A panel cleaner must see the end of its row before its wheels get there. An M18 optical sensor, 65 mm long and about 70 g with its two nuts, looks straight down and works from 50 to 200 mm. Design what holds it on a beam of 30 mm slot profile with M6 nuts. From the slot's centre line on the beam's side face, the sensor's axis must be 76.5 mm out, and the panel's top is 219 mm below. Fitters must be able to slide the sensor along the beam. The brush beside it turns at 300 rpm. Dust, sun and rain all reach it. Three per cleaner, one of them to find the parking place, make 600 a year.

At the level of the beam's underside the panel would be 204 mm away, out of the sensor's range. The arm therefore drops 102 mm before it turns outward. With 12 mm of sensor below the sheet, the face is 105 mm above the panel, well inside 50 to 200 mm.

It is an L of 2 mm stainless 304, 30 mm wide, laser-cut with one bend. Stainless needs no paint, which would chip under the sensor's nuts. The level leg has an 18.4 mm hole at 76.5 mm and runs 17 mm past it, so the 24 mm nuts seat fully.

A single M6 hole at the slot line lets the arm slide along the beam once the screw is loosened. The sensor's 0.7 N makes the tip droop about 0.14 mm. That is stiff enough to stay clear of the brush's 5 turns a second.

CAD program (build123d, mm):

```python
"""Sensor arm."""

import math
from build123d import *

CLEAR = {3: 3.4, 4: 4.5, 5: 5.5, 6: 6.6, 8: 9}  # clearance holes
PROFILE = 30
HALF = PROFILE / 2
SENSOR_D = 18
SENSOR_PROUD = 12
SENSOR_BRACKET_W, SENSOR_BRACKET_T, SENSOR_BRACKET_END, SENSOR_BRACKET_UP = 30, 2, 17, 12
END_TOP = 234
BEAM_Y = 133.5
BEAM_Z = END_TOP - HALF
EDGE_SENSOR_Y, EDGE_SENSOR_Z = 225, 105  # the row-end sensors lead the axles by 99
LONG_BRACKET = (EDGE_SENSOR_Y - BEAM_Y - HALF, BEAM_Z - EDGE_SENSOR_Z - SENSOR_PROUD)
X, Y, Z = Vector(1, 0, 0), Vector(0, 1, 0), Vector(0, 0, 1)
SKETCH_PLANES = {"x": (Plane.YZ, X), "y": (Plane.XZ, Y), "z": (Plane.XY, Z)}


def outline(*corners):
    """A closed sketch through corners (u, v), or (u, v, radius) where one is rounded."""
    points, runs = [Vector(*c[:2]) for c in corners], []
    for k, (corner, p) in enumerate(zip(corners, points)):
        if len(corner) < 3:
            runs.append([p])
            continue
        a, b = (points[k - 1] - p).normalized(), (points[(k + 1) % len(points)] - p).normalized()
        half, r = math.acos(a.dot(b)) / 2, corner[2]
        runs.append([p + a * (r / math.tan(half)), p + (a + b).normalized() * (r / math.sin(half) - r), p + b * (r / math.tan(half))])
    edges = [Edge.make_three_point_arc(*run) for run in runs if len(run) == 3]
    edges += [Edge.make_line(a[-1], b[0]) for a, b in zip(runs, runs[1:] + runs[:1]) if (a[-1] - b[0]).length > 1e-6]
    return Face(Wire(edges))


def bent(t, *corners):
    """The section of a bent sheet that lies to the left of a line. Inside radii are t, or a corner's third number."""
    points = [Vector(*c[:2]) for c in corners]
    left = [Z.cross((b - a).normalized()) for a, b in zip(points, points[1:])]
    line, back = [corners[0]], [tuple(points[0] + left[0] * t)[:2]]
    for corner, p, a, b in zip(corners[1:], points[1:], left, left[1:]):
        r, outer = corner[2] if len(corner) > 2 else t, a.cross(b).Z > 0
        line.append((p.X, p.Y, r + t * outer))
        back.append((*tuple(p + (a + b) * (t / (1 + a.dot(b))))[:2], r + t * (not outer)))
    return outline(*line, corners[-1], tuple(points[-1] + left[-1] * t)[:2], *back[::-1])


def circles(d, *spots):
    with BuildSketch() as sketch, Locations(*(spots or [(0, 0)])):
        Circle(d / 2)
    return sketch.sketch


def pad(axis, sketch, start, end, mode=Mode.ADD):
    """Extrudes a sketch along an axis; it is drawn in the two other coordinates, in their order."""
    plane, way = SKETCH_PLANES[axis]
    extrude(Pos(way * min(start, end)) * (plane * sketch), abs(end - start), dir=way, mode=mode)


def cut(axis, sketch, start, end):
    pad(axis, sketch, start, end, Mode.SUBTRACT)


def sensor_bracket(out, drop):
    with BuildPart() as bracket:
        pad("y", bent(SENSOR_BRACKET_T, (0, SENSOR_BRACKET_UP), (0, -drop), (out + SENSOR_BRACKET_END, -drop)), -SENSOR_BRACKET_W / 2, SENSOR_BRACKET_W / 2)
        cut("x", circles(CLEAR[6]), 0, SENSOR_BRACKET_T)
        cut("z", circles(SENSOR_D + 0.4, (out, 0)), -drop, 0)
    return bracket.part


result = sensor_bracket(*LONG_BRACKET)
```
